A hot air gun swings 38° aside and also tips 4° towards the rollers. This part joins it to the swing actuator.
- Origin: where swing axis (y, towards the actuator) and heater axis (z, up) cross; x right.
- Actuator shaft: 10 mm, y = 24 to 37.5, with a round-ended key 3 × 3 × 10 on its upper side (+z), y = 25.5 to 35.5. Torque 2.5 N m, reversing; no play allowed.
- Heater clamp: 46 wide, y = ±21 at the tipping axis, which lies along x at z = 54. It tips on two 8 mm shoulder screws, shoulders 10 long.
- Heater tube: 31.75 across. Below the tipping axis it moves towards the actuator.
- Tipping cylinder's bracket: flat against x = -31.5, M4 screws at y = 31.75, z = 14 and 32. The cylinder pulls on the clamp with 206 N, and the tipping axis takes the reaction.
- The part moves with the gun, so keep it light.
- Annual need: 300.

Two axes at right angles have to stay true, so hub and fork are milled from one block of 6061-T6, which is also light to swing.

The hub is 12.5 mm long and takes the whole 10 mm key. At 2.5 N m the key pushes with 500 N on 1.2 × 7 mm of straight side, or 60 MPa. A key alone would rattle at each reversal, so the hub is slit 2.5 mm wide opposite the keyway and an M5 screw closes it on the shaft. The hub's face stays 8.1 mm from the heater tube. Tipping uses 70 × sin 4° = 4.9 mm of that at its lower edge.

The fork's arms stand 46.4 mm apart, 0.2 mm clear of the clamp on each side. They are 8.3 mm thick, so the 10 mm shoulders don't pinch them. The holes are reamed to 8.03 mm.

The 9.5 mm back plate keeps its full width down the left side, where the bracket's two M4 threads are. On the right it narrows to the hub, to save weight.

CAD program (CadQuery, mm):

```python
"""Swing yoke."""

import cadquery as cq

PITCHES = {3: 0.5, 4: 0.7, 5: 0.8, 6: 1, 8: 1.25, 12: 1.75}
KEYWAY_R = 0.5
TIP_Z = 54
SWING_SHAFT_D = 10
SWING_KEY = (3, 10)
SWING_KEYWAY = 6.4
YOKE_BOSS_Y, YOKE_SLIT, YOKE_CLAMP_AT = 24, 2.5, (30.25, -10)
YOKE_W, YOKE_Y, CLAMP_W, YOKE_SCREWS, TRUNNION_BORE = 63, (27, 36.5), 46, (14, 32), 8.03
YOKE_HUB, YOKE_WAIST, YOKE_ARM_Z, YOKE_NOSE = (13, -16), (13, 30, 8), (TIP_Z - 11, TIP_Z + 13), -11


def tapped(d, places, depth):
    """Blind threads, drilled three pitches deeper."""
    drill = round(d - PITCHES[d], 1)
    deep = depth + 3 * PITCHES[d]
    tools = cq.Workplane("XY")
    for at in places:
        thread = cq.Workplane("YZ", origin=at).circle(d / 2).extrude(depth)
        point = (
            cq.Workplane("XY", origin=at)
            .polyline([(0, 0), (0, drill / 2), (deep, drill / 2), (deep + 0.3 * drill, 0)])
            .close()
            .revolve(360, (0, 0, 0), (1, 0, 0))
        )
        tools = tools.add(thread.union(point))
    return tools.combine()


half, middle, (hub, foot), (low, top) = YOKE_W / 2, sum(YOKE_Y) / 2, YOKE_HUB, YOKE_ARM_Z
depth = YOKE_Y[1] - YOKE_BOSS_Y

piece = (
    cq.Workplane("XZ", origin=(0, YOKE_Y[0], 0))
    .polyline([(-hub, foot), (hub, foot), YOKE_WAIST[:2], (half, low), (half, top), (-half, top), (-half, 4)])
    .close()
    .extrude(YOKE_Y[0] - YOKE_Y[1])
    .edges("|Y")
    .edges(cq.selectors.NearestToPointSelector((YOKE_WAIST[0], middle, YOKE_WAIST[1])))
    .fillet(YOKE_WAIST[2])
)

arm_w = half - CLAMP_W / 2 - 0.2
for x in (-half, CLAMP_W / 2 + 0.2):
    arm = (
        cq.Workplane("XY", origin=(x, YOKE_NOSE, low))
        .box(arm_w, YOKE_Y[0] - YOKE_NOSE, top - low, centered=False)
        .edges("|X and <Y")
        .fillet(10)
    )
    piece = piece.union(arm)
piece = piece.cut(cq.Workplane("YZ", origin=(-half, 0, TIP_Z)).circle(TRUNNION_BORE / 2).extrude(YOKE_W))

# keyed clamp hub
boss = (
    cq.Workplane("XY", origin=(-hub, YOKE_BOSS_Y, foot))
    .box(2 * hub, YOKE_Y[0] - YOKE_BOSS_Y, hub - foot, centered=False)
    .edges("|Y and >Z")
    .fillet(6)
)
back = cq.Workplane("XZ", origin=(0, YOKE_Y[1], 0))
shaft = back.circle(SWING_SHAFT_D / 2).extrude(depth)
keyway = (
    back.center(0, SWING_KEYWAY / 2)
    .rect(SWING_KEY[0], SWING_KEYWAY)
    .extrude(depth)
    .edges("|Y")
    .fillet(KEYWAY_R)
)
slit = back.center(0, foot / 2).rect(YOKE_SLIT, -foot).extrude(depth)
piece = piece.union(boss).cut(shaft).cut(keyway).cut(slit)

clamp = cq.Workplane("YZ", origin=(0, *YOKE_CLAMP_AT))
piece = piece.cut(clamp.circle(5.5 / 2).extrude(hub)).cut(clamp.circle(5 / 2).extrude(-half))
piece = piece.cut(tapped(4, [(-half, middle, z) for z in YOKE_SCREWS], 11))

result = piece
```
